A folded drone arm is pushed by hand into a hard plastic jaw and must stay there over rough tracks. Your part is the soft lining between the two.

Take the jaw's axis as datum. The jaw is bored 50 mm, is 20 mm long, and has a mouth 49 mm wide on one side. The arm is a carbon tube, 40 mm outside. It doesn't lie square in the jaw: it tilts by about 13° across the mouth and 5° along it, and in half of the jaws the tilt runs the other way. One part should serve all of them.

The tube must snap in and out without tools, hold against about 100 N, and never touch the jaw. Expect sun, dust and pesticide. 2,000 a year.

The part has to yield as the tube enters and then hold it, so it is rubber: EPDM, which stands sun and weather. Water-based spray does it little harm, but the oily solvents in some pesticides swell it, so splashes should be rinsed off. It is pressed from a weighed charge in a simple mould and bonded into the jaw.

The lips stand 37.5 mm apart. Tilted by 13°, a 40 mm tube measures 41 mm across the mouth, so it squeezes each lip by about 1.75 mm at mid-length on its way past, and by about 0.9 mm more at one end of the lip and 0.9 mm less at the other. They flare to 41.5 mm at the entry to guide it. Whether that snap holds 100 N depends on the rubber's hardness, and I'd test it.

A straight seat would bear on its edges only, because the tube tilts. I cut the seat along the tilt, 40.2 mm across, and once more along the opposite tilt. One liner then fits every jaw. It is only 8 mm long, so the two cuts stay close together and leave at least 3 mm of rubber behind the tube.

The model, in CadQuery:

```python
"""Clip liner. The tube snaps past its lips into a seat that is cut along the tube's slant, both ways, so that it serves either side."""

import math
import cadquery as cq

ARM_ANGLES = (-45, -135, 45, 135)  # front left, front right, rear left, rear right
HINGE_TILT = 18
FOLD = 131
TUBE_D = 40
JAW_R = 25
JAW_MOUTH = 12
JAW_GAP = 49
LINER_T, LINER_LIP, LINER_CREST, LINER_END, LINER_PLAY = 8, 37.5, 10.5, 13, 0.1
SIDES = (1, -1)


def sin(degrees):
    return math.sin(math.radians(degrees))


def cos(degrees):
    return math.cos(math.radians(degrees))


def turned(v, angle):
    """The vector v, turned about Z."""
    return cq.Vector(v.x * cos(angle) - v.y * sin(angle), v.x * sin(angle) + v.y * cos(angle), v.z)


folded_arm = turned(cq.Vector(cos(FOLD), sin(FOLD) * cos(HINGE_TILT), sin(FOLD) * sin(HINGE_TILT)), ARM_ANGLES[0])

slant = turned(cq.Vector(folded_arm.x, folded_arm.z, folded_arm.y), -JAW_MOUTH)
lip = [(0, LINER_LIP / 2), (LINER_CREST, LINER_LIP / 2), (LINER_END, LINER_LIP / 2 + 2), (LINER_END, JAW_R + 1), (JAW_R + 1, JAW_R + 1)]

base = cq.Workplane("XY", origin=(0, 0, -LINER_T / 2))
mouth = base.polyline([(x, -y) for x, y in lip] + lip[::-1]).close().extrude(LINER_T)
part = (
    base.circle(JAW_R).extrude(LINER_T)
    .union(cq.Workplane("XY").box(JAW_R, JAW_GAP, LINER_T, centered=(False, True, True)))
    .cut(mouth)
)
for i in SIDES:
    along = cq.Plane(origin=(0, 0, 0), normal=(slant.x, slant.y, i * slant.z))
    part = part.cut(cq.Workplane(along).circle(TUBE_D / 2 + LINER_PLAY).extrude(2 * LINER_T, both=True))

result = part
```
